The membrane is the wet side of a keypad in a kitchen: it must seal fifteen keys, four flush screws and the edge of a display window, and still let a finger work the switches. It lies in a recess of 160 x 94 mm, 0.5 mm deep. From the recess's middle, nine keys sit at x = 26, 44, 62 and y = 27, 12, -3, and six at x = -50, -20, 10 and y = -17, -32; at each, the frame below has an opening of 14 x 11 mm and the switch stands 0.5 mm above the recess's floor. A clear window of 58 x 38 mm lies flush at (-23, 14), with 52 x 32 mm of it to be seen. The screws sit at x = ±75.5 and y = ±30, in countersinks 6.8 mm wide, and 400 membranes are needed a year.

A flat sheet would rest on the switches, which stand 0.5 mm proud, and hold them half pressed. So each key is a raised pad of 12 x 9 mm, 0.6 mm high, which leaves 0.1 mm over the switch.

I form it from self-adhesive PET film 0.3 mm thick. Vacuum forming needs only one milled form, which suits 400 a year, and flanks at 45 degrees let the film follow it. At its foot a pad measures 13.2 x 10.2 mm, so it flexes inside the 14 x 11 mm opening.

The outline is 163 x 93 mm, 0.5 mm clear all round in a recess lengthened to 164 mm, and the film lies 0.2 mm below the recess's rim, where a cloth can't lift its edge. The 52 x 32 mm cut-out overlaps the window by 3 mm on every side and seals it.

The screws set the film's length. Their countersinks reach to x = 78.9 mm, and a film of 159 mm, which is all that a 160 mm recess takes, ends at 79.5 mm: only 0.6 mm of it sticks beyond them, and 0.1 mm if it is laid 0.5 mm off. At 163 mm the film ends at 81.5 mm, which gives a lap of 2.6 mm, and still 2.1 mm if it is laid 0.5 mm off. I ask the frame's designer to lengthen the recess from 160 to 164 mm and the frame round it from 166 to 170 mm, with the screws left where they are; the film doesn't fit the shorter recess, so both change together.

The part in CadQuery (millimetres):

```python
"""Keypad membrane. Stuck on all over: it seals the keys, the screws and the window's edge."""

from math import radians, tan
import cadquery as cq

BEZEL = (170, 100, 3.5)  # so long that the film sticks 2.6 beyond the screws' countersinks
BEZEL_RIM = 3
MEMBRANE_T = 0.3
KEY = (12, 9)
KEY_RISE = 0.6
KEYS = [(u, v) for v in (27, 12, -3) for u in (26, 44, 62)] + [(u, v) for v in (-17, -32) for u in (-50, -20, 10)]
DISPLAY_AT = (-23, 14)
WINDOW = (52, 32)
RECESS = (BEZEL[0] - 2 * BEZEL_RIM, BEZEL[1] - 2 * BEZEL_RIM)
MEMBRANE = (RECESS[0] - 1, RECESS[1] - 1)


def key_pads(skin):
    """The pads that emboss the membrane, with a skin of that thickness on them."""
    grow = KEY_RISE + skin * tan(radians(22.5))
    outlines = (
        cq.Sketch()
        .push(KEYS)
        .rect(KEY[0] + 2 * grow, KEY[1] + 2 * grow)
        .reset()
        .vertices()
        .fillet(2 + grow)
    )
    return cq.Workplane("XY").workplane(offset=skin).placeSketch(outlines).extrude(KEY_RISE, taper=45)


window = (
    cq.Workplane("XY")
    .center(*DISPLAY_AT)
    .rect(*WINDOW)
    .extrude(MEMBRANE_T)
    .edges("|Z")
    .fillet(2)
)

membrane = (
    cq.Workplane("XY")
    .rect(*MEMBRANE)
    .extrude(MEMBRANE_T)
    .union(key_pads(MEMBRANE_T))
    .cut(key_pads(0))
    .cut(window)
)

result = membrane
```
